43,000 a year: sheets for the wound core of a small outer-rotor motor, 43 to a core about 15 mm long. All sizes are in mm from the axis.

The core is bonded on an aluminium hub of 23.92 diameter. The hub has one keyway, 3.08 wide, with its floor at radius 11.35. The key must line up with a tooth, because it sets the angle of the motor's plug.

Outside, 28 flat magnets go round with their faces at radius 21.6. The field alternates at up to 747 Hz, and peak torque is 0.9 N m.

The core carries 24 coils, one to a tooth. Each is a single layer of 0.6 wire, laid on the tooth in place, between radii 14.25 and 20.05, and 1.72 wide inside. An insulating coat of 0.15 goes on the steel first. The winding may reach 120 °C.

At 747 Hz solid steel would heat up by eddy currents, so the core is built from 0.35 mm electrical steel, M270-35A. The quantity pays for a progressive die. The strip comes with bonding varnish, which joins the stack without rivets.

The outside is 42.4 mm, which leaves a 0.4 mm air gap. Teeth are 1.4 mm wide: with the coat on both sides they measure 1.7 mm and just fill the coil. The yoke is 1.3 mm, from the 24 mm bore to 26.6 mm.

Tips 3.6 mm wide start at radius 20.4 mm. They hold the coil in and gather the magnets' flux. The mouth between two tips is still about 1.8 mm, and at least 1.4 mm once coated, so the wire passes.

A 3 mm key on the first tooth's line stands 0.55 mm into the bore and stops 0.1 mm short of the keyway's floor, so only its flanks locate. Inner corners have 0.2 mm radii, except the two at the key's root: these stay sharp, to clear the edges of the keyway.

CAD program (build123d, mm):

```python
"""Stator lamination."""

import functools
import math
from build123d import *

KEY_W, KEY_AT = 3, 11.45  # a key in the stator's bore clocks it, and with it the motor's plug; its width, and its top from the axis
TEETH = 24
STATOR_D, STATOR_BORE, YOKE_D = 42.4, 24, 26.6
TOOTH_W, TIP_W, TIP_AT = 1.4, 3.6, 20.4
SHEET_T = 0.35
SHEET_CORNER = 0.2


def toothed(grow, outside):
    """Yoke and teeth, thicker all round by grow."""
    with BuildSketch() as core:
        Circle(YOKE_D / 2 + grow)
        with PolarLocations(0, TEETH):
            Rectangle(TIP_AT, TOOTH_W + 2 * grow, align=(Align.MIN, Align.CENTER))
        with PolarLocations(TIP_AT - grow, TEETH):
            Rectangle(TIP_W, TIP_W + 2 * grow, align=(Align.MIN, Align.CENTER))
        Circle(outside / 2, mode=Mode.INTERSECT)
    return core.sketch


@functools.cache
def lamination_outline():
    with BuildSketch() as outline:
        add(toothed(0, STATOR_D))
        fillet([v for v in outline.vertices() if math.hypot(v.X, v.Y) < STATOR_D / 2 - 0.01], SHEET_CORNER)
    return outline.sketch


with BuildPart() as sheet:
    extrude(lamination_outline(), SHEET_T)
    with BuildSketch():  # the bore, with its key
        Circle(STATOR_BORE / 2)
        with Locations((KEY_AT, 0)):
            RectangleRounded(KEY_W, KEY_W, SHEET_CORNER, align=(Align.MIN, Align.CENTER), mode=Mode.SUBTRACT)
    extrude(amount=SHEET_T, mode=Mode.SUBTRACT)

result = sheet.part
```
